Main frame of a two-port SFP shield; 300,000 a year. It takes 180 N forward from two latched modules into the board, and lets out 3 W through holes of 3 mm at most.

Millimetres: x from the rear, z from the roof's outside, y from the centre.
- Modules: 14.0 wide inside, x 15.8–63.3.
- Board: z 25.25; plated 1.05 holes, y ±7.125, x 19.2 plus four steps of 8.25.
- Panel: cut-out 15.25 x 26.0 near x 58; ground to it all round.
- Divider: tabs 2.2 x 0.3 at x 35.5/50.2, z 9.35/15.65; ears 4.4 high at x 62.8–63.1, z 12.5.
- Connector, from behind: flank grooves ending at x 4.8 (z 8.0–9.5) and 12.7 (z 4.4–5.9).
- Rear cover: folds to x 0.55, with 2.0 slots at mid-height and mid-roof; outside windows ending at x 3.43, z 5.6/18.5 and mid-roof.
- Floor: folds from z 24.45, x 14.8–56.8, with 1.9 slots where the pins pass; outside windows ending at z 21.57, x 24.9/40.4/52.9; seats at z 24.75, x 60.05–61.05.

One U of roof and two sides carries the pull to the board without a joint. It is nickel silver, 0.25 thick, which springs and conducts bare. A progressive die cuts and forms it; the two long folds follow the small forms, at an inner radius of 0.3.

Ten pins have slotted eyes about 1.27 wide that close in the 1.05 holes. Slits take the divider's tabs, and notches at the nose its ears. Two tabs a side turn inward and stop in the connector's grooves. The front one is only 2.6 wide and ends at x 15.35, clear of the module's rear.

Eleven lanced ramps rise by 15° and stand 0.32 proud, so the cover and floor snap on. Keys 1.8 wide enter the cover's slots.

Fifteen bowed fingers, 0.86 proud, meet the panel; the floor's side is left to the floor. They yield somewhat at the first fitting, because the nose is too short for longer ones. Vents are 2.0 across, 24 a side and 15 in the roof.

The model, in CadQuery:

```python
"""Shell."""

import cadquery as cq
from math import cos, pi, radians, sin, tan

T, R = 0.25, 0.3                        # shield sheet, and its inner radius for folds along the grain
FOLD, SQUARE = R + T, (90, R)
EDGE_R, SLIT = 0.12, 0.3                # punched corners; cut round a tab
LENGTH, HEIGHT = 63.3, 25.0
PORT_W, PORT_H = 14.0, 8.95             # SFP cage port, SFF-8432
HALF = PORT_W / 2 + T
MIDDLE = HEIGHT / 2
BOARD = HEIGHT + T                      # pin shoulders and housing seat on the host board here
SIDE_H, REAR_SIDE_H = HEIGHT - FOLD, 24.65
NOSE_NOTCH_H, NOSE_NOTCH_D = 4.4, 0.2   # open so deep; an ear of the divider fills the rest
NICK_X, NICK_W = 59.8, 0.5              # nick in each side, where the floor lies between them
SEAT_X, SEAT_W = NICK_X + NICK_W / 2, 1.0  # a tab of the floor rests on the side next to it
KEY_W = 1.8
VENT_D = 2.0
SIDE_VENT_ROWS = {3.0: (25.6, 34.6, 43.6, 52.6),
                  6.6: (21.1, 30.1, 39.1, 48.1),
                  12.1: (6.6, 16.1, 25.6, 34.6, 43.6, 52.6),
                  17.6: (6.6, 16.1, 25.6, 34.6, 43.6),
                  20.5: (11.2, 21.1, 30.1, 39.1, 48.1)}
SIDE_VENTS = [(x, z) for z, row in SIDE_VENT_ROWS.items() for x in row]
ROOF_VENTS = [(x, 0) for x in (6.3, 18.5, 29.0, 38.1, 47.2)]
ROOF_VENTS += [(x, y) for x in (12.7, 24.4, 33.5, 42.7, 51.8) for y in (-3.2, 3.2)]
PIN_XS = [19.2 + 8.25 * i for i in range(5)]
SHOULDER_W = 1.7
PIN = [(SHOULDER_W / 2, 0, EDGE_R), (0.32, 0, EDGE_R), (0.83, 1.25, 2.0), (0.25, 2.4, 0.3), (0.25, 2.9, 0.15)]
PIN_EYE = [(0, 0.25, 0.1), (0.4, 1.25, 1.6), (0, 2.25, 0.1), (-0.4, 1.25, 1.6)]
FINGER_X, FINGER_W, FINGER_PITCH = 61.9, 1.0, 3.65
FINGER = [(18, 1.0), 1.7, (-19, 5.5), 0.2]
FINGER_SLIT_L = 4.5
FINGER_YS = [FINGER_PITCH * i for i in (-1, 0, 1)]
FINGER_ZS = [2.8 + FINGER_PITCH * i for i in range(6)]
CATCH_W, CATCH_L, CATCH_RISE = 1.5, 1.3, 15
FLOOR_CATCH_XS, FLOOR_CATCH_Z = (24.9, 40.4, 52.9), 22.9
REAR_CATCH_X, REAR_CATCH_ZS = 2.1, (5.6, 18.5)
FLOOR_X = 14.8
FLANGE_END = 56.8
LOCKS = [(4.85, 8.8, 3.6), (12.75, 5.95, 2.6)]  # rear end, z and width of each inward tab's root; the narrower tab has a relief of its own
LOCK_W, LOCK_WINDOW_H = 3.6, 2.55
LOCK = [SQUARE, 0.8]
DECK_T, DECK_Z = 0.3, T + PORT_H        # the divider's sheet, and the port face of its first deck, which the second mirrors
FACE_X = LENGTH - NOSE_NOTCH_D
DECK_TAB_XS, DECK_TAB_W = (35.5, 50.2), 2.2
DECK_TAB_ZS = (DECK_Z + DECK_T / 2, HEIGHT - DECK_Z - DECK_T / 2)
DECK_SLIT_H = 0.42


def rounded(outline):
    """The wire along an outline, with its corners rounded."""
    points, corners = [cq.Vector(*corner[:2]) for corner in outline], []
    for i, (point, (_, _, *radius)) in enumerate(zip(points, outline)):
        if radius:
            back, on = ((other - point).normalized() for other in (points[i - 1], points[(i + 1) % len(points)]))
            half, r = back.getAngle(on) / 2, radius[0]
            corners.append([point + back * (r / tan(half)),
                            point + (back + on).normalized() * (r / sin(half) - r),
                            point + on * (r / tan(half))])
        else:
            corners.append([point])
    edges = []
    for a, b in zip(corners, corners[1:] + corners[:1]):
        if len(a) == 3:
            edges.append(cq.Edge.makeThreePointArc(*a))
        if (b[0] - a[-1]).Length > 1e-6:
            edges.append(cq.Edge.makeLine(a[-1], b[0]))
    return cq.Wire.assembleEdges(edges)


def moved(outline, du=0, dv=0, su=1, sv=1):
    """An outline, mirrored by su and sv and then shifted."""
    return [(du + su * u, dv + sv * v, *radius) for u, v, *radius in outline]


def step(u, width, v, to, radius=0.1):
    """A tab or notch in an edge that runs along u at v."""
    return [(u + side * width / 2, level, radius) for side, level in ((-1, v), (-1, to), (1, to), (1, v))]


def turned(outline):
    return [(v, u, *radius) for u, v, *radius in outline]


def pin(u, edge):
    """A press-fit pin on an edge that runs along u."""
    half = [(SHOULDER_W / 2, edge - BOARD, 0.1), *PIN]
    return moved(half, u, BOARD, su=-1) + moved(half, u, BOARD)[::-1]


def flat_length(section, t=T):
    return sum(radians(abs(s[0])) * (s[1] + t / 2) if isinstance(s, tuple) else s for s in section)


def bent(section, width, t=T):
    """A strip that leaves the origin along x; positive bends turn it toward z."""
    x, z, heading = 0, -t / 2, 0
    outline = cq.Workplane("XZ", origin=(0, width / 2, 0)).moveTo(x, z)
    # Out along one face of the sheet, across its end, and back along the other
    for way in (1, -1):
        for s in section[::way]:
            if isinstance(s, tuple):
                turn = way * radians(s[0])
                r = s[1] + t if turn > 0 else -s[1]
                mid, end = [(x + r * (sin(heading + a) - sin(heading)), z + r * (cos(heading) - cos(heading + a)))
                            for a in (turn / 2, turn)]
                outline = outline.threePointArc(mid, end)
                heading += turn
            else:
                end = (x + s * cos(heading), z + s * sin(heading))
                outline = outline.lineTo(*end)
            x, z = end
        x, z = x - t * sin(heading), z + t * cos(heading)
        outline = outline.lineTo(x, z)
        heading += pi
    return outline.close().extrude(width).val()


def at(origin, along, toward):
    """Where a bent strip starts, the way it runs and the way it bends."""
    return cq.Location(cq.Plane(origin, along, toward))


FINGER_L = flat_length(FINGER)
FINGER_HALF = [(0, 0), (SLIT, 0, 0.14), (SLIT, SLIT, 0.14), (-FINGER_SLIT_L, SLIT, 0.14),
               (-FINGER_SLIT_L, 0, 0.14), (-FINGER_L - 0.2, 0)]
FINGER_CUT = moved(FINGER_HALF, FINGER_X, FINGER_W / 2) + moved(FINGER_HALF, FINGER_X, -FINGER_W / 2, sv=-1)[::-1]
DECK_SLITS = [(x, z + (DECK_SLIT_H - DECK_T) / 2) for x in DECK_TAB_XS for z in DECK_TAB_ZS]
SIDE_REAR = turned(step(MIDDLE, KEY_W, FOLD, 0.05))
SIDE_TOP = [(FOLD, REAR_SIDE_H), (FLOOR_X - SLIT, REAR_SIDE_H), (FLOOR_X - SLIT, SIDE_H),
            *[corner for x in PIN_XS for corner in pin(x, SIDE_H)],
            (FLANGE_END + SLIT, SIDE_H), (FLANGE_END + SLIT, HEIGHT, EDGE_R),
            *step(NICK_X, NICK_W, HEIGHT, SIDE_H)[:3], (SEAT_X, HEIGHT - T, 0.1),
            (SEAT_X + SEAT_W + 0.1, HEIGHT - T, 0.1), (SEAT_X + SEAT_W + 0.1, HEIGHT, 0.1), (LENGTH, HEIGHT)]
SIDE_NOSE = turned(step(MIDDLE, NOSE_NOTCH_H, LENGTH, FACE_X - DECK_T, 0.08))[::-1]
ROOF_REAR = turned(step(0, KEY_W, FOLD, 0.05))
X, Y, Z = cq.Vector(1, 0, 0), cq.Vector(0, 1, 0), cq.Vector(0, 0, 1)


def lock_window(width):
    """The opening that a tab leaves, from one end of its root round to the other."""
    def ear(u):
        return [(u, 0.15, 0.14), (u + SLIT, 0.15, 0.14)]

    stub = [*ear(width), (width + SLIT, -R), (LOCK_W, -R)] if width < LOCK_W else []
    return [(width, 0), *stub, *ear(LOCK_W), (LOCK_W + SLIT, -LOCK_WINDOW_H, 0.4), (-SLIT, -LOCK_WINDOW_H, 0.4), *ear(-SLIT), (0, 0)]


catch = bent([(CATCH_RISE, R), CATCH_L - flat_length([(CATCH_RISE, R)])], CATCH_W)
finger, opening, wall_y = bent(FINGER, FINGER_W), rounded(FINGER_CUT), T / 2 - HALF

# One side with its pins, vents, slits and windows
side_sketch = (
    cq.Sketch()
    .face(rounded([(FOLD, FOLD), *SIDE_REAR, *SIDE_TOP, *SIDE_NOSE, (LENGTH, FOLD)]))
    .push(SIDE_VENTS).circle(VENT_D / 2, mode="s")
    .push([(x, BOARD) for x in PIN_XS]).face(rounded(PIN_EYE), mode="s")
    .push(DECK_SLITS).slot(DECK_TAB_W, DECK_SLIT_H, mode="s")
    .push([(0, z) for z in FINGER_ZS]).face(opening, mode="s")
    .push([(x, FLOOR_CATCH_Z - CATCH_L / 2) for x in FLOOR_CATCH_XS]).rect(CATCH_W, CATCH_L, mode="s")
    .push([(REAR_CATCH_X + CATCH_L / 2, z) for z in REAR_CATCH_ZS]).rect(CATCH_L, CATCH_W, mode="s")
)
for x, z, width in LOCKS:
    side_sketch = side_sketch.push([(x, z)]).face(rounded(lock_window(width)), mode="s")
side_sketch = side_sketch.reset()

side_strips = [finger.moved(at((FINGER_X, wall_y, z), -X, -Y)) for z in FINGER_ZS]
side_strips += [catch.moved(at((x, wall_y, FLOOR_CATCH_Z), -Z, -Y)) for x in FLOOR_CATCH_XS]
side_strips += [catch.moved(at((REAR_CATCH_X, wall_y, z), X, -Y)) for z in REAR_CATCH_ZS]
side_strips += [bent(LOCK, width).moved(at((x + width / 2, wall_y, z), -Z, Y)) for x, z, width in LOCKS]
side_strips += [bent([SQUARE], LENGTH - FOLD).moved(at(((FOLD + LENGTH) / 2, FOLD - HALF, T / 2), -Y, Z))]
side = (
    cq.Workplane("XZ", origin=(0, T - HALF, 0))
    .placeSketch(side_sketch)
    .extrude(T)
    .union(cq.Compound.makeCompound(side_strips))
)

# Roof
roof_sketch = (
    cq.Sketch()
    .face(rounded([(FOLD, FOLD - HALF), *ROOF_REAR, (FOLD, HALF - FOLD), (LENGTH, HALF - FOLD), (LENGTH, FOLD - HALF)]))
    .push(ROOF_VENTS).circle(VENT_D / 2, mode="s")
    .push([(0, y) for y in FINGER_YS]).face(opening, mode="s")
    .push([(REAR_CATCH_X + CATCH_L / 2, 0)]).rect(CATCH_L, CATCH_W, mode="s")
    .reset()
)
roof_strips = [finger.moved(at((FINGER_X, y, T / 2), -X, -Z)) for y in FINGER_YS]
roof_strips += [catch.moved(at((REAR_CATCH_X, 0, T / 2), X, -Z))]
roof = (
    cq.Workplane("XY")
    .placeSketch(roof_sketch)
    .extrude(T)
    .union(cq.Compound.makeCompound(roof_strips))
)

result = roof.union(side).union(side.mirror("XZ"))
```
